- Job: passes the drive between two equal gears whose shafts are 87 mm apart in a robot's wrist, and runs midway between them.
- Both mates: module 1.5, 29 teeth, 20° pressure angle, 12 mm wide, hardened.
- Datum: the face of the mates' teeth that lies toward the wrist's body.
- It turns on one 6001 C3 bearing (12 × 28 × 8; the larger clearance C3 because both rings sit tight), which a fixed stud holds from 1.5 to 9.5 mm off the datum. The stud's 16 mm collar follows beyond the bearing.
- Screw heads end 1 mm short of the datum on the body's side. On the other side a boss begins at 13.5 mm.
- Peak torque 7 Nm, reversing, at up to 2,950 rpm; grease.
- The bearing must not creep or wander in the gear.
- One per robot: 400 a year.

Half of 87 mm is 43.5 mm, the pitch diameter of a 29-tooth gear of module 1.5. The idler therefore has the same teeth as its mates, and one hob cuts all three.

At 7 Nm each mesh pushes with 7 / 0.02175 = 322 N. On an idler in line with its mates the two pushes add up to 644 N on the bearing. The tooth load is light, but every tooth bends both ways in each turn and meets hardened flanks, hence case-hardened 16MnCr5.

The bearing sits inside the gear, because only 14.5 mm are free along the axis. A 1.5 mm lip with a 24 mm bore stops its outer ring on one side. A groove for a 28 mm circlip, 9.5 mm from the same face, holds it on the other. Over that groove 5.2 mm of metal remain under the teeth.

The seat is ground to 27.98 mm after hardening, so that the ring sits tight and runs true.

CAD program (CadQuery, mm):

```python
"""Idler gear."""

import math
import cadquery as cq

SNUG = 0.01


def polar(r, angle):
    return r * math.cos(math.radians(angle)), r * math.sin(math.radians(angle))


SPUR_MODULE = 1.5
SPUR_TEETH = 29
SPUR_W = 12
BACKLASH = 0.1
BORE_CLIP = (24, 29.4, 1.2)
SPUR_TIP = SPUR_MODULE * (SPUR_TEETH + 2) / 2
IDLER_LIP = 1.5
IDLER = [
    (12, 0),
    (SPUR_TIP, 0),
    (SPUR_TIP, SPUR_W),
    (14 - SNUG + 0.3, SPUR_W),
    (14 - SNUG, SPUR_W - 0.3),
    (14 - SNUG, IDLER_LIP),
    (12, IDLER_LIP),
]
IDLER_GROOVE = (BORE_CLIP[1] / 2, IDLER_LIP + 8, IDLER_LIP + 9.3)


def recess(radius, z0, z1):
    return cq.Workplane("XY", origin=(0, 0, z0)).circle(radius).extrude(z1 - z0)


def tooth_flank(module, teeth, radius, backlash, pressure=20):
    """Half the angle that an involute tooth spans at this radius."""
    pitch = module * teeth / 2
    base = pitch * math.cos(math.radians(pressure))
    unrolled = lambda r: math.tan(a := math.acos(min(base / r, 1))) - a
    return math.degrees((math.pi * module / 2 - backlash) / (2 * pitch) + unrolled(pitch) - unrolled(radius))


def tooth_gaps(module, teeth, backlash, pressure, z, width):
    """The gaps between hobbed teeth, of which one lies on +x."""
    radii = [module * (teeth / 2 - 1.25 + 0.48 * k) for k in range(6)]
    flank = [polar(r, 180 / teeth - tooth_flank(module, teeth, r, backlash, pressure)) for r in radii]
    right = [(x, -y) for x, y in reversed(flank)]
    gap = (
        cq.Workplane("XY", origin=(0, 0, z))
        .moveTo(*flank[0])
        .spline(flank[1:], includeCurrent=True)
        .threePointArc((radii[-1], 0), right[0])
        .spline(right[1:], includeCurrent=True)
        .close()
        .extrude(width)
        .val()
    )
    return (
        cq.Workplane("XY")
        .polarArray(0, 180 / teeth, 360, teeth)
        .eachpoint(lambda loc: gap.moved(loc))
    )


result = (
    cq.Workplane("XZ")
    .polyline(IDLER)
    .close()
    .revolve(360, (0, 0, 0), (0, 1, 0))
    .cut(tooth_gaps(SPUR_MODULE, SPUR_TEETH, BACKLASH, 20, 0, SPUR_W))
    .cut(recess(*IDLER_GROOVE))
)
```
